Passes the drive from a mower's output shaft to its wheel, whose hub is glass-filled polypropylene. Datum: two small shoulders on the shaft, where its flats begin.

- From the datum outward the shaft is 11 mm round with two flats, 8.5 mm across, and ends at 15.6 mm with an M5 thread in its end.
- A 15 mm washer under the M5 screw must clamp this part hard against the shoulders, not the shaft's end.
- The wheel's hub is 25 mm across and 16 mm long.
- The torque is 4.4 N m at peak and reverses thousands of times. The wheel may not loosen or slide off.
- Wet grass, fertiliser, no grease.
- 120,000 a year.

Put straight into plastic, the shaft's flats would press with up to 35 MPa: 4.4 N m on a 4.65 mm arm is 946 N, on 54 mm2, peaking at twice the mean. Polypropylene creeps under that. A metal bush takes it, and hands it on over a larger shape.

That shape is a hexagon, 19 mm across flats and 11 mm long, with the hub moulded round it. Its six sides share the torque at 7 MPa or less. It stops 2.5 mm short of each end, where the bush is round and 16 mm across, so plastic closes over the hexagon and the wheel can't slide off.

The bush is 16 mm long, 0.4 mm more than the shaft's end, so the washer clamps steel on steel. The bore follows the shaft with 0.12 mm of play. A hexagon with a round step at each end and a straight bore can be pressed, and sintered stainless steel withstands the wet.

CAD program (CadQuery, mm):

```python
"""Wheel bush. The screw clamps it on the shaft's shoulders, steel on steel. It takes the torque from the flats, and hands it to the wheel on its hexagon. z runs outward along the axle; the shoulders lie at z = 142"""

import math
import cadquery as cq

WHEEL_HUB = (142, 158)
BUSH_D = 16
BUSH_FLATS = 19
BUSH_END = 2.5
BUSH_PLAY = 0.12
SHAFT_FLATS = 8.5
WHEEL_END_D = 11


def polar(r, degrees):
    return r * math.cos(math.radians(degrees)), r * math.sin(math.radians(degrees))


def ring_of(r, count, start=0):
    return [polar(r, start + 360 * k / count) for k in range(count)]


def flatted(d, flats):
    """The section of a round shaft or hole with flats at the given x."""
    x0, x1 = flats
    return cq.Sketch().circle(d / 2).polygon([(x0, -d), (x1, -d), (x1, d), (x0, d), (x0, -d)], mode="i")


def wheel_bore():
    return flatted(WHEEL_END_D + BUSH_PLAY, (-(SHAFT_FLATS + BUSH_PLAY) / 2, (SHAFT_FLATS + BUSH_PLAY) / 2))


def bush_outline():
    return ring_of(BUSH_FLATS / math.sqrt(3), 6, 30)


def bush_body():
    z0, z1 = WHEEL_HUB
    hexagon = (
        cq.Workplane("XY", origin=(0, 0, z0 + BUSH_END))
        .polyline(bush_outline())
        .close()
        .extrude(z1 - z0 - 2 * BUSH_END)
    )
    return cq.Workplane("XY", origin=(0, 0, z0)).circle(BUSH_D / 2).extrude(z1 - z0).union(hexagon)


bore = (
    cq.Workplane("XY", origin=(0, 0, WHEEL_HUB[0]))
    .placeSketch(wheel_bore())
    .extrude(WHEEL_HUB[1] - WHEEL_HUB[0])
)

result = bush_body().cut(bore)
```
